Three fingers of a small crane's claw hang by links from a collar round the claw's cylindrical steel housing, 28 mm in diameter. The links' upper pivots are 3 mm rivets at a radius of 22.5 mm, 120° apart and all at one height, and each pivot has a pair of 1 mm links, one on either side, whose inner faces are 3.2 mm apart. Closing the claw pushes up on the collar through the links with up to 15 N in all, many times a day; it must stay square to the housing and be adjustable in height at assembly, players see it close up, and 1,500 are made a year.

The pivots must share one height and centre, or the fingers close unevenly. So the collar is one piece of free-cutting steel, with bore and outline milled in one set-up and the cross holes drilled in a jig.

- **Bore:** 28.1 mm on the 28 mm housing, 14 mm long. It can tilt by no more than 0.1 / 14, or 0.4°, before it is clamped.
- **Ring:** 35 mm outside, which leaves a 3.45 mm wall. That gives an M3 set screw about seven threads, and the screw lets the height be set at assembly.
- **Lugs:** three arms, 3 mm thick, fit between the links with 0.1 mm a side. Their 3.2 mm holes let the rivets turn freely, and 4 mm of metal lies beyond each pivot's centre. Fillets of 2 mm join them to the ring.

Tumbling and chrome plating finish it for wear and looks.

CAD program (CadQuery, mm):

```python
"""Claw collar."""

import math
import cadquery as cq

HOUSING_D = 28
COLLAR_D, COLLAR_H, LUG_T = 35, 14, 3
LINK_TOP = (22.5, -39)
PIVOT_HOLE = 3.2
PLAY = 0.1

COLLAR_BORE = HOUSING_D + PLAY
LUG_END = LINK_TOP[0] + 4
ARM_BLEND = 2


def pivot_holes(radius, z):
    pin = cq.Workplane("XZ").center(radius, z).circle(PIVOT_HOLE / 2).extrude(6, both=True)
    return [pin.rotate((0, 0, 0), (0, 0, 1), a) for a in (0, 120, 240)]


def spider(d, reach, width, height):
    """A hub with three arms."""
    arms = cq.Workplane("XY").polarArray(reach / 2, 0, 360, 3).box(reach, width, height)
    return (
        cq.Workplane("XY")
        .cylinder(height, d / 2)
        .union(arms)
        .edges("|Z")
        .filter(lambda e: math.hypot(e.Center().x, e.Center().y) < d / 2 + 0.1)
        .fillet(ARM_BLEND)
    )


bore = cq.Workplane("XY").cylinder(COLLAR_H + 2, COLLAR_BORE / 2)
screw_hole = cq.Workplane("YZ", origin=(-COLLAR_D / 2, 0, 0)).circle(3 / 2).extrude(6)

result = spider(COLLAR_D, LUG_END, LUG_T, COLLAR_H).cut(bore).cut(screw_hole)
for hole in pivot_holes(LINK_TOP[0], 0):
    result = result.cut(hole)
```
